The electronics of a joint motor sit under a screwed-on cap with a window for the cable socket. Both the cap's joint and the window must be sealed to IP54. Heights are from the middle of the deck's edge.
- Deck on the housing: 36 mm circle with two flats 29.6 mm apart, corner radius 2.7, from −0.55 to 0.55.
- Cap, inside: 37.6 mm circle, flats 31.2 mm apart, corner radius 3.5.
- Window: 15 mm wide, from −2.75 to 4.25, cut through the cap's wall and the deck, and 2.2 mm into the housing below the deck.
- Socket with its board: a block 13 mm wide, from −1.45 to 1.75, passing out through the window. Its mouth is 19 mm from the axis and must stay free for the plug.
- Board's front edge beside the socket: 16 mm from the axis.
- −10 to +60 °C outside, warmer inside. The cap comes off for service, and the seal is used again.
- Yearly need: 3,000.

Two separate seals would meet at the window's corners and could leak there, so I make one piece: a cord round the deck that runs into a wall across the window. Silicone stays soft in the cold, stands the heat, and recovers when the cap is refitted.

The gap between deck and cap is 0.8 mm, so a 1 mm cord is squeezed by a fifth. The wall is 15.5 × 7.5 mm in a 15 × 7 mm window, pressed on every side. It is 2.2 mm thick from the board's edge, which leaves the socket's mouth 0.8 mm outside.

Its opening is 12.8 × 3 mm and grips the 13 × 3.2 mm socket block. Ears 0.8 mm thick reach 1 mm past each side of the window and sit behind its edges, so a pull on the plug does not draw the wall out. The piece is compression moulded, parted in the cord's plane, and a side core forms the opening.

CAD program (build123d, mm):

```python
"""Cap gasket. A cord round the deck, and a wall in the window that grips the board's tongue with the potted socket. Origin in the cord's plane."""

from build123d import *

BODY_H = 32
CAP_D, CAP_H, CAP_WALL = 40, 6, 1.2
PORT_W, PORT_DEPTH = 15, 2.2  # the window's width, and its depth below the deck's foot
FINE_EDGE = 0.2
CORD = 1
CORD_GAP = 0.8
GASKET_T, GASKET_EAR, GASKET_EAR_T, GASKET_CORNER_R = 2.2, 1, 0.8, 0.5
GASKET_SQUEEZE, GASKET_GRIP = 0.5, 0.2
CAP_BORE, CAP_FLATS, CAP_CORNER_R = CAP_D - 2 * CAP_WALL, 31.2, 3.5
DECK_H, DECK_D, DECK_FLATS, DECK_CORNER_R = 1.1, CAP_BORE - 2 * CORD_GAP, CAP_FLATS - 2 * CORD_GAP, CAP_CORNER_R - CORD_GAP
BOARD_FRONT = 16
BOARD_T = 1.2
SOCKET_H = 2
TONGUE_W = 13
PORT_Z = BODY_H - PORT_DEPTH
BOARD_Z = BODY_H + DECK_H
ROOF_Z = BODY_H + CAP_H - CAP_WALL
GASKET_H, CORD_Z = ROOF_Z - PORT_Z, BODY_H + DECK_H / 2


def flatted(d, flats, corner):
    """A circle with two flats across x."""
    with BuildSketch() as sketch:
        Circle(d / 2)
        Rectangle(flats, 2 * d, mode=Mode.INTERSECT)
        fillet(sketch.vertices(), corner)
    return sketch.sketch


def gasket_opening():
    """On the back of the gasket's wall."""
    with BuildSketch(Plane.XZ.offset(BOARD_FRONT)) as sketch, Locations((0, BOARD_Z + (BOARD_T - SOCKET_H) / 2 - CORD_Z)):
        RectangleRounded(TONGUE_W - GASKET_GRIP, BOARD_T + SOCKET_H - GASKET_GRIP, FINE_EDGE)
    return sketch.sketch


back = Plane.XZ.offset(BOARD_FRONT)
with BuildPart() as gasket:
    with BuildSketch(Plane.XZ), Locations(((DECK_FLATS + CORD) / 2, 0)):
        Circle(CORD / 2)
    sweep(path=flatted(DECK_D + CORD, DECK_FLATS + CORD, DECK_CORNER_R + CORD / 2).wire())
    Box(PORT_W, CAP_D, 2 * CORD, align=(Align.CENTER, Align.MAX, Align.CENTER), mode=Mode.SUBTRACT)
    with BuildSketch(back), Locations((0, PORT_Z + GASKET_H / 2 - CORD_Z)):
        RectangleRounded(PORT_W + GASKET_SQUEEZE, GASKET_H + GASKET_SQUEEZE, GASKET_CORNER_R)
    extrude(amount=GASKET_T)
    with BuildSketch(back):
        Rectangle(PORT_W + 2 * GASKET_EAR, ROOF_Z - CORD_Z, align=(Align.CENTER, Align.MIN))
    extrude(amount=GASKET_EAR_T)
    extrude(gasket_opening(), GASKET_T, mode=Mode.SUBTRACT)

result = gasket.part
```
